A 25 µL glass syringe is emptied by a plunger in a 0.73 mm bore. This part joins the plunger's sealing tip to the button that moves it. Positions run back from the tip's front face with the plunger home.

- The tip is a closed PTFE cap, 2.4 mm long and 0.70 mm outside between its lands. Its front wall is 0.5 mm thick; its side wall needs at least 0.12 mm. It must stay on when the plunger is drawn.
- The bore ends at 76.5 mm.
- The button's stem holds the part from 87 to 91 mm; its hole is drilled to suit.
- The stroke is 60 mm, plus 1 mm of overtravel.
- The plunger works against 68.9 bar and about 1 N of tip friction. A holder keeps side loads off it.
- It is rinsed with water, ethanol and acetone, and works at 10 to 80 °C.
- 2,000 are needed a year.

The axial load is 6.89 MPa x 0.419 mm² = 2.9 N, plus 1 N of friction. Fully drawn, 71.5 mm stands free between bore and button, so buckling decides the diameter. A 0.7 mm steel wire buckles at about 9 N if one end can turn; at 0.5 mm it would give way at 2.3 N. More than 0.7 mm is hardly possible, as this leaves 0.015 mm a side in the bore.

Hard-drawn 304 wire comes in this size and resists the solvents. It is straightened and cut to 90.5 mm, which reaches from the cap's front wall to the end of the button's hole. Only the front is turned.

There a stub of 0.45 mm, 1.9 mm long, leaves the cap a wall of 0.125 mm. The PTFE is swaged into two grooves, each 0.4 mm wide, which hold it when the plunger is drawn. At their 0.35 mm waist, 3.9 N on 0.096 mm² is 41 MPa.

The model, in build123d:

```python
"""Plunger rod, along z from the stub's front end, which lies 0.5 mm behind the tip's front face."""

from math import radians, tan
from build123d import *

BORE = 0.73  # 25 uL in 60 mm
ZERO_X = -1
MOUTH_D = 1.8
MOUTH_L = 0.9
NEEDLE_D = 0.7
HUB_D = 8.6
HUB_L = 4.8
HUB_WALL = 1
HUB_NOSE = 2.7
HUB_BORE = 2.45
HUB_SOCKET = 7.54
NUT_D = 7.4
NUT_L = 4.8
NUT_WALL = 0.6
NUT_HOLE = 2.4
NUT_THREAD, NUT_PITCH, RELIEF, TAP_ROOM = 5, 0.5, 0.9, 0.8
FERRULE_D, FERRULE_L, FERRULE_HOLE = 2.44, 2.54, NEEDLE_D
COLLAR_D, COLLAR_L, COLLAR_HOLE, COLLAR_HEAD_D, COLLAR_HEAD_L = 2.4, 3.2, 0.75, 3.8, 1
TIP_D, TIP_WAIST, TIP_LAND, TIP_L, TIP_HOLE, TIP_FLOOR = 0.76, 0.7, 0.3, 2.4, 0.45, 0.5
ROD_D, STUB_L, WAIST_D, WAIST_L, WAISTS = 0.7, TIP_L - TIP_FLOOR, 0.35, 0.4, (0.4, 1.1)
BUTTON_X, BUTTON_D, BUTTON_T, STEM_D, STEM_L = 90, 7.4, 2.5, 1.8, 4
ROD_L = BUTTON_X - ZERO_X - TIP_FLOOR
NOSE_D, NOSE_L, SPIGOT_D, SPIGOT_L, NOSE_BORE = 11.6, 3.5, 9.9, 3, 8.7
COLLET_R = 4.75
COLLET_CONE = 18
WHEEL_D = 12.8
WHEEL_W = 5
AXLE = 1.5
TYRE_SEAT, RIM_GAP = (4.05, 0.8), (4.75, 1.4)
STOP_Y = 3.7
STOP_STEM = 3
STOP_D = 4.4
STOP_L = 3
STOP_TRAVEL = 2.45
GUIDE_Y = (7, 10.1)
RETAINER_GROOVE = 2.3
RETAINER_T = 0.6
STOP_HEAD = GUIDE_Y[0] + STOP_TRAVEL - STOP_Y
TURNED = {  # half sections as (r, z)
    "hub": [(HUB_BORE / 2, -HUB_NOSE), (NUT_THREAD / 2 - 0.3, -HUB_NOSE), (NUT_THREAD / 2, 0.3 - HUB_NOSE), (NUT_THREAD / 2, -RELIEF), (2.15, -RELIEF), (2.15, 0),
            (HUB_D / 2 - 0.3, 0), (HUB_D / 2, 0.3), (HUB_D / 2, HUB_L), (HUB_SOCKET / 2, HUB_L), (HUB_SOCKET / 2, HUB_WALL), (HUB_BORE / 2, HUB_WALL)],
    "nut": [(NUT_HOLE / 2, 0), (NUT_D / 2 - 0.3, 0), (NUT_D / 2, 0.3), (NUT_D / 2, NUT_L - 0.3), (NUT_D / 2 - 0.3, NUT_L), (NUT_THREAD / 2, NUT_L), (NUT_THREAD / 2, NUT_WALL + TAP_ROOM),
            ((NUT_THREAD - NUT_PITCH) / 2, NUT_WALL + TAP_ROOM), ((NUT_THREAD - NUT_PITCH) / 2, NUT_WALL), (NUT_HOLE / 2, NUT_WALL)],
    "collar": [(COLLAR_HOLE / 2, COLLAR_L), (COLLAR_D / 2, COLLAR_L), (COLLAR_D / 2, COLLAR_HEAD_L), (COLLAR_HEAD_D / 2, COLLAR_HEAD_L), (COLLAR_HEAD_D / 2, 0), (COLLAR_HOLE / 2, 0)],
    "ferrule": [(FERRULE_HOLE / 2, 0.7), ((MOUTH_D - (MOUTH_D - BORE) * 0.7 / MOUTH_L) / 2, 0.7), (MOUTH_D / 2, 0), (FERRULE_D / 2, 0), (FERRULE_D / 2, -FERRULE_L), (FERRULE_HOLE / 2, -FERRULE_L)],
    "tip": [(0, 0), (TIP_WAIST / 2, 0), (TIP_D / 2, 0.1), (TIP_D / 2, 0.1 + TIP_LAND), (TIP_WAIST / 2, 0.2 + TIP_LAND), (TIP_WAIST / 2, TIP_L - 0.2 - TIP_LAND),
            (TIP_D / 2, TIP_L - 0.1 - TIP_LAND), (TIP_D / 2, TIP_L - 0.1), (TIP_WAIST / 2, TIP_L), (TIP_HOLE / 2, TIP_L), (TIP_HOLE / 2, TIP_FLOOR), (0, TIP_FLOOR)],
    "rod": [(0, 0), (TIP_HOLE / 2 - 0.04, 0), (TIP_HOLE / 2, 0.1),
            *[(d / 2, z + dz) for z in WAISTS for d, dz in ((TIP_HOLE, 0), (WAIST_D, 0), (WAIST_D, WAIST_L), (TIP_HOLE, WAIST_L))], (TIP_HOLE / 2, STUB_L), (ROD_D / 2, STUB_L), (ROD_D / 2, ROD_L), (0, ROD_L)],
    "button": [(ROD_D / 2, -STEM_L), (STEM_D / 2, -STEM_L), (STEM_D / 2, 0), (BUTTON_D / 2 - 0.2, 0), (BUTTON_D / 2, 0.2), (BUTTON_D / 2, BUTTON_T),
               (0, BUTTON_T), (0, 0), (ROD_D / 2, 0)],
    "nose": [(COLLET_R - 0.5 * tan(radians(COLLET_CONE)), 0), (NOSE_D / 2 - 0.3, 0), (NOSE_D / 2, 0.3), (NOSE_D / 2, NOSE_L), (SPIGOT_D / 2 + 0.03, NOSE_L),
             (SPIGOT_D / 2 + 0.03, NOSE_L + SPIGOT_L), (NOSE_BORE / 2, NOSE_L + SPIGOT_L), (NOSE_BORE / 2, (COLLET_R - NOSE_BORE / 2) / tan(radians(COLLET_CONE)) - 0.5)],
    "stop": [(0, -1.8), (STOP_STEM / 2 - 0.3, -1.8), (STOP_STEM / 2, -1.5), (STOP_STEM / 2, -0.05), (RETAINER_GROOVE / 2, -0.05), (RETAINER_GROOVE / 2, RETAINER_T),
             (STOP_STEM / 2, RETAINER_T), (STOP_STEM / 2, STOP_HEAD), (STOP_D / 2, STOP_HEAD), (STOP_D / 2, STOP_HEAD + STOP_L - 0.5), (STOP_D / 2 - 0.5, STOP_HEAD + STOP_L), (0, STOP_HEAD + STOP_L)],
    "wheel": [(r, side * z) for side in (1, -1)
              for r, z in [(AXLE / 2, WHEEL_W / 2), (WHEEL_D / 2, WHEEL_W / 2), (WHEEL_D / 2, RIM_GAP[1]), RIM_GAP, (RIM_GAP[0], TYRE_SEAT[1]), TYRE_SEAT][::side]],
}
section = TURNED["rod"]

with BuildPart() as part:
    with BuildSketch(Plane.XZ):
        Polygon(*section, align=None)
    revolve(axis=Axis.Z)

result = part.part
```
